A bracket inside a robot's head, 200 a year, joins the plastic shell to the nodding shaft. Datum: the shaft's middle, with y up along the face and z toward the visitor. Two hubs end at x = ±33 mm, each with M4 threads at y = ±8.5. The shaft's ends, 8 mm across, stand out to ±35.8. The shell has four hollow towers at x = ±22, y = 48 and 92, with tops at z = 37, through which M3 screws come from behind. Above y = 18 its inner back wall lies at z = 14.5. The hubs come out of a round neck, 64 mm across. The head weighs about 1.1 kg and is put on from the front by one person. It may be pushed with 20 N, and the drive slips at 2.6 N m.

The bracket has to link two side faces with one front plane, so it is a channel: a web on the four towers and an ear down to each hub. One blank of 3.04 mm 5052-H32 sheet gives it with two bends.

The ears stand 66 mm apart inside. They lie on the hubs and clear the neck by 1 mm a side. Each has a fork, 8.3 mm wide and open to the rear, so the head hangs on the shaft's ends while its screws go in. At 2.6 N m, shared by two ears with screws 17 mm apart, each M4 screw carries about 76 N.

The web runs from y = 38 to 100 and is tapped M3, since the screws come from behind; the sheet holds six turns of thread. The ears continue along its whole length as flanges and stiffen it, ending 2 mm short of the shell's back wall. Powder coat finishes it.

CAD program (CadQuery, mm):

```python
"""Head seat. A channel on the head's towers; its ears fork over the tilt shaft and are screwed to the hubs."""

import cadquery as cq

SHEET = 3.04
BEND_R = {SHEET: 4}  # inside radius for each thickness
CLEAR = {2: 2.4, 3: 3.4, 4: 4.5, 5: 5.5}  # clearance holes; holes at the thread's own size are tapped
MOULD_WALL = 2.5
TILT_BEARING = (8, 16, 5)
EAR_X = 33
EAR_W = 28
EAR_SCREW_Y = 8.5
HEAD_BACK = 12
HEAD_FLOOR = HEAD_BACK + MOULD_WALL
SEAT_Z, SEAT_WEB, SEAT_SCREWS = 40, (38, 100), [(x, y) for x in (-22, 22) for y in (48, 92)]
SIDES = (-1, 1)


def rounded_outline(points, radii):
    """A polygon with a radius at each corner; 0 leaves it sharp."""
    outline = cq.Sketch().polygon([*points, points[0]])
    for point, radius in zip(points, radii):
        if radius:
            corner = cq.selectors.NearestToPointSelector((*point, 0))
            outline = outline.reset().vertices(corner).fillet(radius)
    return outline.reset()


low, top = SEAT_WEB
x, edge, slot, half = EAR_X + SHEET, SEAT_Z - SHEET - BEND_R[SHEET], TILT_BEARING[0] / 2 + 0.15, EAR_W / 2
ear = [(top, edge), (0, edge), (-half, 10), (-half, -7), (-slot, -7), (-slot, slot), (slot, slot), (slot, -7), (half, -7), (half, HEAD_FLOOR + 2), (top, HEAD_FLOOR + 2)]

base = cq.Workplane("XY", origin=(0, low, edge - 2))
inside = (
    base.box(2 * EAR_X, top - low, BEND_R[SHEET] + 2, centered=(True, False, False))
    .edges("|Y and >Z")
    .fillet(BEND_R[SHEET])
)
seat = (
    base.box(2 * x, top - low, SEAT_Z - edge + 2, centered=(True, False, False))
    .edges("|Y and >Z")
    .fillet(BEND_R[SHEET] + SHEET)
    .cut(inside)
)

ear_outline = rounded_outline(ear, [0, 8, 8, 4, 1.5, 2, 2, 1.5, 4, 2, 3])
for s in SIDES:
    seat = seat.union(
        cq.Workplane("YZ", origin=(s * EAR_X, 0, 0)).placeSketch(ear_outline).extrude(s * SHEET)
    )

ear_holes = (
    cq.Workplane("YZ")
    .pushPoints([(s * EAR_SCREW_Y, 0) for s in SIDES])
    .circle(CLEAR[4] / 2)
    .extrude(x + 1, both=True)
)
seat_holes = (
    cq.Workplane("XY", origin=(0, 0, SEAT_Z))
    .pushPoints(SEAT_SCREWS)
    .circle(3 / 2)
    .extrude(2 * SHEET, both=True)
)

result = seat.cut(ear_holes).cut(seat_holes)
```
